A loose steel bar, 25 mm round, works a jack through this part. It swings on the pinion shaft and carries the pawl. The torque at full load is 300 N m.

Take the shaft's axis and the middle plane of the ratchet wheel as datums. The wheel is 55 mm across and 20.6 wide. The shaft is 27.92 mm on the jack's side of it and 21.92 mm on the outer side. There is 20.5 mm of room toward the jack, and a split pin 20.2 mm outward. The pawl, 20 mm wide, rocks on a 12 mm pin 40 mm from the shaft, 86° below the bar's direction, and loads it with 12 kN. A plunger, 7.8 mm across and 22 long, with a 7.5 mm spring behind it, presses on the pawl's tail. It lies on a line through the pin, square to the line from pin to shaft, and needs a pocket that ends 70 mm from the pin. Expect drops and rain; 3,000 a year.

Tube, cheeks and plunger housing join at odd angles, so this is a sand casting in ductile iron, parted midway between the cheeks.

The bar's hole is 25.5 mm and 46 mm deep, with a 3 mm flared mouth to find it quickly. The tube round it is 34 mm outside. Even without the rib below it, 300 N m / 2,640 mm³ gives 114 MPa. A bead stiffens the mouth, where the bar pries.

The part is 40 mm wide, which fits between jack and split pin. A 21 mm milled gap leaves two cheeks of 9.5 mm, one on each side of wheel and pawl, so the pin is held at both ends. The cheeks are bored 28 mm and 22 mm, to match the stepped shaft, and reamed 12 mm in line for the pin.

The rib under the tube does a second job: an 8 mm blind hole in it, drilled from the gap, holds plunger and spring.

The part in OpenSCAD (millimetres):

```openscad
// Lever socket.

$fn = 96;

DRAFT = 1;
SHAFT_D = 28;
END_D = 22;
SOCKET_W = 40;
GAP_W = 21;
GAP_X = 33.5;
GAP_R = 3;
CHEEK_R = 28;
LOBE_R = 11.5;
TUBE_R = 17;
TUBE_BEAD_R = 19.5;
TUBE_END = 83;
RIB_R = 9;
RIB_END = 85;
// for a 25 mm lever bar
BAR_HOLE = 25.5;
BAR_DEPTH = 46;
BAR_LEAD = 3;
PIVOT_R = 40;
PIVOT_ANGLE = -86;
PIN_D = 12;
POCKET_D = 8;
POCKET_END = 70;
EDGE_R = 2;
EPS = 0.01;

function polar(r, angle) = r * [cos(angle), sin(angle)];

function unit(v) = v / norm(v);

// Points on an arc; a negative sweep runs clockwise.
function arc(centre, r, start, sweep) =
    let (steps = ceil($fn * abs(sweep) / 360))
    [for (i = [0:steps]) centre + polar(r, start + sweep * i / steps)];

module pawl_seat() {
    rotate(PIVOT_ANGLE) translate([PIVOT_R, 0, 0]) rotate(90) children();
}

// The corner p between its neighbours a and b, rounded if it has a radius.
function corner(a, p, b) =
    len(p) == 2 ? [p] :
    let (
        tip = [p.x, p.y],
        u = unit([a.x, a.y] - tip),
        v = unit([b.x, b.y] - tip),
        half = acos(u * v) / 2,
        centre = tip + unit(u + v) * p[2] / sin(half),
        from = tip + u * p[2] / tan(half) - centre,
        side = cross(u, v) < 0 ? 1 : -1
    )
    arc(centre, p[2], atan2(from.y, from.x), side * (180 - 2 * half));

// An outline through corners (x, y); a third number is the corner's radius.
function outline(points) =
    let (n = len(points))
    [for (i = [0:n - 1])
        each corner(points[(i + n - 1) % n], points[i], points[(i + 1) % n])];

// Direction from the centres to the line that touches circles a and b.
function touch_angle(a, b) =
    let (way = [b.x - a.x, b.y - a.y])
    atan2(way.y, way.x) - acos((a[2] - b[2]) / norm(way));

// A closed outline that runs anticlockwise round circles (x, y, radius); a negative radius is a hollow.
function belt(circles, inset = 0) =
    let (n = len(circles))
    [for (i = [0:n - 1])
        let (
            c = circles[i],
            start = touch_angle(circles[(i + n - 1) % n], c),
            end = touch_angle(c, circles[(i + 1) % n]),
            turn = ((end - start) % 360 + 360) % 360
        )
        each arc([c.x, c.y], c[2] - inset, start, c[2] < 0 ? turn - 360 : turn)];

// A round body from its half section (x, r) about the x axis.
module turned(points) {
    rotate([0, 90, 0])
        rotate_extrude()
            polygon([for (p = outline(points)) [p.y, p.x]]);
}

// Drafted both ways from z = 0, with rounded outer edges.
module cheeks() {
    pivot = polar(PIVOT_R, PIVOT_ANGLE);
    circles = [[0, 0, CHEEK_R], [pivot.x, pivot.y, LOBE_R], [33, -33.5, -16], [18, 5, 23]];

    // edge section as (inset, z)
    edge_z = SOCKET_W / 2 - EDGE_R;
    edge_inset = edge_z * tan(DRAFT) + EDGE_R / cos(DRAFT);
    steps = 12;
    edge = [for (i = [0:steps])
        let (a = DRAFT + (90 - DRAFT) * i / steps)
        [edge_inset - EDGE_R * cos(a), edge_z + EDGE_R * sin(a)]];
    layers = concat(
        [for (i = [steps:-1:0]) [edge[i][0], -edge[i][1]]],
        [[0, 0]],
        edge
    );

    n = len(belt(circles));
    top = len(layers) - 1;
    polyhedron(
        points = [for (l = layers) for (p = belt(circles, l[0])) [p.x, p.y, l[1]]],
        faces = concat(
            [[for (i = [0:n - 1]) i]],
            [for (k = [0:top - 1]) for (i = [0:n - 1])
                let (
                    a = k * n + i,
                    b = k * n + (i + 1) % n
                )
                each [[a, a + n, b + n], [a, b + n, b]]],
            [[for (i = [n - 1:-1:0]) top * n + i]]
        ),
        convexity = 4
    );
}

module web_outline() {
    polygon([[20, -5], [30, -38], [RIB_END - 1, -33], [TUBE_END - 2, -5]]);
}

module web() {
    hull() {
        linear_extrude(EPS, center = true) web_outline();
        linear_extrude(2 * 7.5, center = true)
            offset(delta = -7.5 * tan(3)) web_outline();
    }
}

// z = 0 lies between the cheeks.
module socket_outside() {
    cheeks();
    // tube
    turned([
        [25, 0],
        [25, TUBE_R + 2],
        [50, TUBE_R, 60],
        [TUBE_END - 9.5, TUBE_R, 2],
        [TUBE_END - 7, TUBE_BEAD_R, 3],
        [TUBE_END, TUBE_BEAD_R, 3],
        [TUBE_END, 0]
    ]);
    // rib
    pawl_seat()
        turned([[26, 0], [27, RIB_R], [RIB_END, RIB_R, 8], [RIB_END + 1, 0]]);
    web();
}

module gap() {
    rotate([90, 0, 0])
        linear_extrude(2 * 60, center = true)
            polygon(outline([
                [-40, -GAP_W / 2],
                [GAP_X, -GAP_W / 2, GAP_R],
                [GAP_X, GAP_W / 2, GAP_R],
                [-40, GAP_W / 2]
            ]));
}

module shaft_hole() {
    translate([0, 0, -SOCKET_W]) cylinder(h = SOCKET_W, d = SHAFT_D);
}

module end_hole() {
    cylinder(h = SOCKET_W, d = END_D);
}

module pin_hole() {
    pawl_seat() cylinder(h = 2 * SOCKET_W, d = PIN_D, center = true);
}

module pocket() {
    pawl_seat()
        translate([20, 0, 0])
            rotate([0, 90, 0])
                cylinder(h = POCKET_END - 20, d = POCKET_D);
}

module bar_hole() {
    lead_r = BAR_HOLE / 2 + BAR_LEAD * tan(30);
    turned([
        [TUBE_END - BAR_DEPTH, 0],
        [TUBE_END - BAR_DEPTH, BAR_HOLE / 2],
        [TUBE_END - BAR_LEAD, BAR_HOLE / 2],
        [TUBE_END, lead_r],  // leads the bar in
        [TUBE_END + EPS, lead_r],
        [TUBE_END + EPS, 0]
    ]);
}

difference() {
    socket_outside();
    gap();
    shaft_hole();
    end_hole();
    pin_hole();
    pocket();
    bar_hole();
}
```
